One folding blade must open crown caps, drive 5.5 x 0.8 mm slotted screws and turn M4, M5 and M6 nuts (7, 8 and 10 mm across flats), the last with 4.5 Nm. It turns 180° on a 6.85 mm bush in a 2 mm layer, with 0.025 mm of play on each side. From the bush, x toward the handle's open side and y toward the head when shut, a spring bears 6.1 mm behind the centre and lifts by up to 1.5 mm. The spring's end at y = -5.5 stops the open blade. The shut blade rests on a 4 mm pin at (-5, 15). It must clear a 9 mm eye at (-6.5, 54), a 4 mm pin at (-1.3, 71.5) and a 10.5 mm coil at (-0.7, 79.5). A thumb notch in the handle is centred at y = 50.5. Used outdoors; 60,000 a year.

Everything asked for can be cut from flat sheet, so this is a blank of 420 stainless, pierced from sheet a little over 2 mm thick and hardened to 50 HRC. Hardening warps it by more than the play in its layer, so both faces are then ground flat to 2 mm. Only the driver's tip is ground to a shape.

The tip is 5.5 mm wide and ground at 6° a side to 0.8 mm. It stands at x = 4, which takes it past the last pin, and ends at y = 74, short of the coil. The cap hook is on the inner edge behind it. The outline is cut back 0.4 mm clear of the spring's eye.

The three hexagons, each 0.2 mm over its nut, run into one stepped opening with a 2.4 mm web along the spine. At the M6 size there is a web on each side, 12.6 mm apart between centres, so 4.5 Nm puts about 360 N in each, or 74 MPa along it. The nut's corners also press the webs outward. Five of the six can bear, 2.7 mm off the middle of their flats, but the one with no opposite would only shove the blade sideways. Two opposite pairs take the load, so each corner pushes with about 420 N. At 5.6 mm from the foot of a web, taken as free at its far end, that bends it to about 1,220 MPa. The sum is some 1,290 MPa, and 420 at 50 HRC yields at about 1,300 MPa, so even a free web would just hold. In fact the webs join again past the smallest hexagon, which lowers the bending. The smallest hexagon lies at the thumb notch and doubles as the nail catch.

On the tang, two flats and a round of 7.6 mm radius work the spring, and a shoulder meets its end. That stop holds the 4.5 Nm one way only: turned the other way, the blade folds toward the hand. To turn a nut the other way, the whole tool is turned over, and its instructions must say so.

The model, in CadQuery:

```python
"""Opener."""

from math import radians, sqrt, tan
import cadquery as cq

BUSH_D = 7
TOOL_T = 2
SPINE_X = 10
EDGE_X = -3
TANG, CAM_R, TANG_R, TANG_RELIEF, SHOULDER_Y = 6.1, 7.6, 1, 2, 5.5  # the flats fall away, so that the spring bears on a corner
KICK_FROM = 10
OPENER_L, HEXAGONS = 74, [(10.2, 33.6), (8.2, 42.2), (7.2, 49.5)]  # for ISO 4032 nuts M6, M5 and M4; the last is also the nail catch
CAP_HOOK = [(4.3, 66.5, 3), (4.3, 57.5, 1.5), (-0.2, 57.5, 1), (-1.3, 62, 0.5), (-2.5, 62, 0.5), (EDGE_X, 58, 3)]
OPENER_BELLY, OPENER_NECK, WEB = [(EDGE_X, 44, 5), (-5, 37, 5), (-5, 30, 5), (EDGE_X, 23, 5)], 65, 2.4
FLAT_TIP_W, FLAT_TIP_T, FLAT_TIP_X, FLAT_TIP_L, FLAT_TIP_ANGLE = 5.5, 0.8, 4, 4, 6  # ISO 2380 tip 0.8 x 5.5
FULCRUM_AT, SPRING_EYE_R, EYE_CLEAR = (-6.5, 54), 4.5, 0.4
CORNER_Y = sqrt((CAM_R - TANG_R) ** 2 - (TANG - TANG_R) ** 2)  # the arm on which the spring turns a tool home


def outline(corners):
    """A sketch through corners (x, y, radius)."""
    points = [c[:2] for c in corners]
    shape = cq.Sketch().polygon(points + points[:1])
    for x, y, r in corners:
        if r:
            shape = shape.vertices(cq.selectors.NearestToPointSelector((x, y, 0))).fillet(r).reset()
    return shape


def tool_blank(corners):
    """A tool on its tang, which is a round cam with a corner for shut and a corner for open, a kick and a shoulder. Corners run from the spine round to the edge."""
    bottom = -2 * CAM_R  # the flats run on past the cam, which then trims them
    low, high = [TANG - (CORNER_Y + y) * tan(radians(TANG_RELIEF)) for y in (bottom, SHOULDER_Y)]
    profile = outline([(EDGE_X, KICK_FROM, 3), (-high, SHOULDER_Y, 3), (-low, bottom, 0), (low, bottom, 0), (high, SHOULDER_Y, 1), (SPINE_X, SHOULDER_Y, 1), *corners])
    around_cam = (
        cq.Workplane("XY")
        .box(3 * CAM_R, 3 * CAM_R, 2 * TOOL_T)
        .translate((0, -1.5 * CAM_R, 0))
        .cut(cq.Workplane("XY").cylinder(3 * TOOL_T, CAM_R))
    )
    return (
        cq.Workplane("XY", origin=(0, 0, -TOOL_T / 2))
        .placeSketch(profile)
        .extrude(TOOL_T)
        .cut(around_cam)
        .edges("|Z")
        .edges(cq.selectors.BoxSelector((-CAM_R, -CAM_R + 1, -TOOL_T), (CAM_R, -1, TOOL_T)))
        .fillet(TANG_R)
        .cut(cq.Workplane("XY").cylinder(2 * TOOL_T, BUSH_D / 2))
    )


def bevel(angle, z, side):
    """What grinding takes from one side of the tip; the edge lies at the tool's end, at height z."""
    reach = (TOOL_T - side * z) / tan(radians(angle))
    return (
        cq.Workplane(cq.Plane(origin=(SPINE_X, OPENER_L, 0), xDir=(0, -1, 0), normal=(-1, 0, 0)))
        .polyline([(-1, z), (0, z), (reach, side * TOOL_T), (-1, side * TOOL_T)])
        .close()
        .extrude(2 * SPINE_X)
    )


left, right, root = FLAT_TIP_X - FLAT_TIP_W / 2, FLAT_TIP_X + FLAT_TIP_W / 2, OPENER_L - FLAT_TIP_L
opener = tool_blank([(SPINE_X, OPENER_NECK, 5), (right, root, 3), (right, OPENER_L, 0), (left, OPENER_L, 0), (left, root, 1), *CAP_HOOK, *OPENER_BELLY])
opener = opener.cut(cq.Workplane("XY").cylinder(2 * TOOL_T, SPRING_EYE_R + EYE_CLEAR).translate((*FULCRUM_AT, 0)))

# The hexagons run into one stepped opening.
for across, y in HEXAGONS:
    flat, corner = across / 2, across / sqrt(3)
    hexagon = (
        cq.Workplane("XY", origin=(SPINE_X - WEB - flat, y, -TOOL_T))
        .polyline([(flat, -corner / 2), (flat, corner / 2), (0, corner), (-flat, corner / 2), (-flat, -corner / 2), (0, -corner)])
        .close()
        .extrude(2 * TOOL_T)
    )
    opener = opener.cut(hexagon)

for side in (1, -1):
    opener = opener.cut(bevel(FLAT_TIP_ANGLE, side * FLAT_TIP_T / 2, side))

result = opener
```
